Battery cabinets stand in a row and touch, so what closes the side of each welded frame may stand out no more than 2.5 mm from the frame's outer plane, screw heads included. The frame is 542 mm deep, or up to 2 mm more after welding, and 1917 mm high, and its front and rear faces stop 2 mm short of the outer plane; its M5 threads lie 10.5 mm in from that plane, at ±300 and ±900 mm from mid-height, in both the front and the rear face, and the nearest door fitting on the front face, the latch keeper, stands 19 mm in, with a 5 mm outside radius where it meets that face. Both sides of 3000 cabinets a year need one, 6000 in all, indoors; the load is handling, leaning and, on one side, a latched door that presses two 16 mm rubber buffers against the front, in line with the threads, 645.5 mm below and 654.5 mm above mid-height.

With a neighbour touching, no screw can sit on the outer face. The panel therefore wraps round the frame and is screwed at front and back. It is 1.2 mm DC01 sheet, laser cut, bent and powder coated, and its face lies exactly 2.5 mm outside the frame.

The returns are 22 mm deep. They end 19.5 mm in from the frame's plane, where the radius at the latch keeper's foot leaves them 0.9 mm of room.

Between the returns there is 544 mm, 2 mm more than the frame's depth, to take up weld scatter. The front return is screwed tight. The rear one floats under shoulder screws: their shoulders are 4 mm long and the sheet is 1.2 mm, so tightening them does not pull the panel out of shape.

Upright slots of 10 x 7.5 mm pass the 7 mm shoulders and allow 1.5 mm of error up or down. They are alike in both returns and symmetrical about mid-height, so one panel serves left and right.

The part in build123d (millimetres):

```python
"""Side panel. Its returns wrap the uprights, so that no screw stands out between bayed cabinets.

Origin: the middle of its outer face, 2.5 outside the frame's plane; x runs along the frame's depth, y into the cabinet, z up."""

from build123d import *

WIDTH = 650
BASE_H = 47
FRAME_FRONT, FRAME_REAR, FRAME_TOP = 40, 582, 1964
UPRIGHT_H = FRAME_TOP - BASE_H
FRAME_D = FRAME_REAR - FRAME_FRONT
PANEL_T, PANEL_R, PANEL_RETURN, PANEL_H = 1.2, 3, 22, UPRIGHT_H - 1
PANEL_PLAY = 2
PANEL_D = FRAME_D + 2 * PANEL_T + PANEL_PLAY
RETURN_SLOT = (10, 7.5)
SIDE_SCREW_X = 312
PANEL_SCREWS_DZ = (-900, -300, 300, 900)  # from the frame's middle


def level(z):
    """Sketch in x, y; a positive amount goes up."""
    return Plane.XY.offset(z)


def side(x):
    """Sketch in y, z; a positive amount goes to the right."""
    return Plane.YZ.offset(x)


def grid(us, vs):
    return [(u, v) for u in us for v in vs]


def slots(plane, points, length, width, turn=0):
    with BuildSketch(plane) as sketch, Locations(*points):
        SlotOverall(length, width, turn)
    return sketch.sketch


def outline(plane, corners, r=0):
    """A closed outline; a corner is (u, v), rounded by r, or (u, v, its own radius)."""
    with BuildSketch(plane) as sketch:
        Polygon(*[c[:2] for c in corners], align=None)
        for c in corners:
            if radius := c[2] if len(c) > 2 else r:
                fillet(sketch.vertices().sort_by_distance((*c[:2], 0))[0], radius)
    return sketch.sketch


def beside(path, distance, left_r, right_r, end_r=0):
    """The line at a distance to the left of a path, with a radius for its left and for its right turns."""
    points = [Vector(*p) for p in path]
    ways = [(b - a).normalized() for a, b in zip(points, points[1:])]
    corners = []
    for p, a, b in zip(points, ways[:1] + ways, ways + ways[-1:]):
        q, turn = p + Vector(0, 0, 1).cross(a + b) * (distance / (1 + a.dot(b))), a.cross(b).Z
        corners.append((q.X, q.Y, end_r if abs(turn) < 1e-6 else left_r if turn > 0 else right_r))
    return corners


def folded(plane, path, t, r=0):
    """Section of a bent sheet: the metal lies left of the path, inside radii are r or one thickness."""
    r = r or t
    return outline(plane, beside(path, 0, r + t, r) + beside(path, t, r, r + t)[::-1])


def channel(plane, w, h, t, r=0):
    """Section of a channel: its web lies on v = 0, its legs reach to v = h."""
    path = [(-w / 2, h), (-w / 2, 0), (w / 2, 0), (w / 2, h)]
    return folded(plane, path if h > 0 else path[::-1], t, r)


CUT = Mode.SUBTRACT

with BuildPart() as p:
    extrude(channel(level(0), PANEL_D, PANEL_RETURN, PANEL_T, PANEL_R), PANEL_H / 2, both=True)
    extrude(slots(side(0), grid([WIDTH / 2 - SIDE_SCREW_X], PANEL_SCREWS_DZ), *RETURN_SLOT, 90), PANEL_D / 2, both=True, mode=CUT)

result = p.part
```
